This plate ties the pedestal of an industrial robot to a foundry's concrete floor.
- Four upright square tubes, 90 by 90 mm, are welded to its top. Their centres form a 550 mm square about the plate's middle.
- M20 anchors hold it down. A reinforcing bar may force any anchor up to 20 mm along the nearest edge.
- The robot's hardest stop tilts the pedestal with about 10 kN m, in any direction.
- The floor space is 1.1 m square.
- Water-based release agent drips on it.
- 100 are needed a year.

The plate has to spread a tilting moment and forgive badly placed anchors. I make it 950 mm square, which puts the outer anchor rows 856 mm apart. Then 10 kN m pulls with 11.7 kN on one side, about 3.9 kN for each of three anchors. A diagonal tilt pulls a corner anchor with about 5.6 kN. From the tubes' outer faces to that row is 108 mm, so the plate bends with 1.26 kN m. At 15 mm thick that is 35 MPa averaged over its width, which leaves room for higher stress near the anchors in S235.

The eight anchor holes are slots, 66 by 22 mm, lying along the edges. An M20 anchor can move 23 mm each way in them. Laser cutting makes outline and slots in one go and needs no tooling. The plate is painted after the pedestal is welded, so the paint also covers the seams.

The model, in CadQuery:

```python
"""Floor plate."""

import cadquery as cq

FLOOR_W = 950
FLOOR_T = 15
SLOT_L, SLOT_W, SLOT_EDGE, SLOT_PITCH = 66, 22, 428, 376
SIDE_SLOTS = [(s * SLOT_EDGE, k * SLOT_PITCH) for s in (-1, 1) for k in (-1, 0, 1)]
END_SLOTS = [(0, s * SLOT_EDGE) for s in (-1, 1)]

plate = (
    cq.Workplane("XY")
    .rect(FLOOR_W, FLOOR_W)
    .extrude(FLOOR_T)
    .edges("|Z")
    .fillet(3)
)

slots = (
    cq.Workplane("XY")
    .pushPoints(SIDE_SLOTS)
    .slot2D(SLOT_L, SLOT_W, 90)
    .extrude(FLOOR_T)
    .pushPoints(END_SLOTS)
    .slot2D(SLOT_L, SLOT_W)
    .extrude(FLOOR_T)
)

result = plate.cut(slots)
```
